The rotating housing of a drone motor carries a ring of magnets on a steel yoke of its own, 99.4 mm outside, 22 mm long and 190 g, round a fixed stator, and passes 12 N m to the propeller hub that sits on its flat top at up to 4,000 rpm. Taking that top as zero, the magnets lie 11 to 33 mm below it and the fixed motor base, 99 mm across, begins at 38 mm; a 12.03 mm shaft pilot comes up the centre from a 35 mm flange that lies 3 mm down, four M4 screws pass into that flange on a 26 mm circle, the tails of two M6 blade bolts reach 3 mm down at 30 mm either side of the axis, and the hub has four 22 mm air holes at ±25.5 and ±26.5 mm. Cooling air must get in past it, it works in rain and dust, and we need 960 a year.

It is a round cup that must run true, so I turn it from 6061-T6 and drill the roof.

The bore is 99.5 mm, which leaves a thin film for bonding the magnets. A step to 98 mm stops them 11 mm below the top. The outside is 103 mm, so the wall over the magnets is 1.75 mm. Even if the steel yoke held nothing, the 190 g ring would pull on that wall at 4,000 rpm with 253 N of hoop tension over 38.5 mm², under 7 MPa.

The roof is 3 mm thick with a 12 mm bore that presses onto the pilot. Its four 22 mm holes line up with the hub's and let the warm air out. The rim ends 35 mm down, 3 mm short of the base, and that slit is the air inlet. Clearance holes of 4.5 mm pass the hub screws, and 6.6 mm holes the blade bolts' tails.

CAD program (CadQuery, mm):

```python
"""Bell. Heights count up from the middle of the motor pod; the flat top, the brief's zero, is z = 92."""

import math
import cadquery as cq

CLEAR = {2.5: 2.9, 3: 3.4, 4: 4.5, 5: 5.5, 6: 6.6}
LEAD = 0.5
POD_D = 103
MAGNET_Z = 59
MAGNET_H = 22
BELL_RIM, BELL_TOP, BELL_T, BELL_BORE, BELL_STEP_D = 57, 92, 3, 99.5, 98
AIR_D, AIR_AT = 22, (25.5, 26.5)  # four holes in line with the hub's; air comes in under the bell's rim and leaves through them
PILOT_D = 12
BLADE_R = 30
HUB_SCREW_R = 13


def polar(radius, angle):
    return (radius * math.cos(math.radians(angle)), radius * math.sin(math.radians(angle)))


def turned(profile):
    """Revolves a profile of (diameter, z) about z."""
    return cq.Workplane("XZ").polyline([(d / 2, z) for d, z in profile]).close().revolve(360, (0, 0, 0), (0, 1, 0))


BELL_UNDER, BELL_STEP = BELL_TOP - BELL_T, MAGNET_Z + MAGNET_H
BELL_PROFILE = [
    (BELL_BORE + 0.6, BELL_RIM), (POD_D - 2, BELL_RIM), (POD_D, BELL_RIM + 1), (POD_D, BELL_TOP - 1), (POD_D - 2, BELL_TOP), (PILOT_D, BELL_TOP), (PILOT_D, BELL_UNDER + LEAD),
    (PILOT_D + 2 * LEAD, BELL_UNDER), (BELL_STEP_D, BELL_UNDER), (BELL_STEP_D, BELL_STEP), (BELL_BORE, BELL_STEP), (BELL_BORE, BELL_RIM + 0.3)]
HUB_SCREW_HOLES = [polar(HUB_SCREW_R, 45 + 90 * k) for k in range(4)]
BLADE_PIVOTS = [(BLADE_R, 0), (-BLADE_R, 0)]


def make_bell():
    return (
        turned(BELL_PROFILE)
        .copyWorkplane(cq.Workplane("XY", origin=(0, 0, BELL_TOP)))
        .pushPoints(HUB_SCREW_HOLES)
        .hole(CLEAR[4])
        .rarray(2 * AIR_AT[0], 2 * AIR_AT[1], 2, 2)
        .hole(AIR_D)
        .pushPoints(BLADE_PIVOTS)
        .hole(CLEAR[6])
    )


result = make_bell()
```
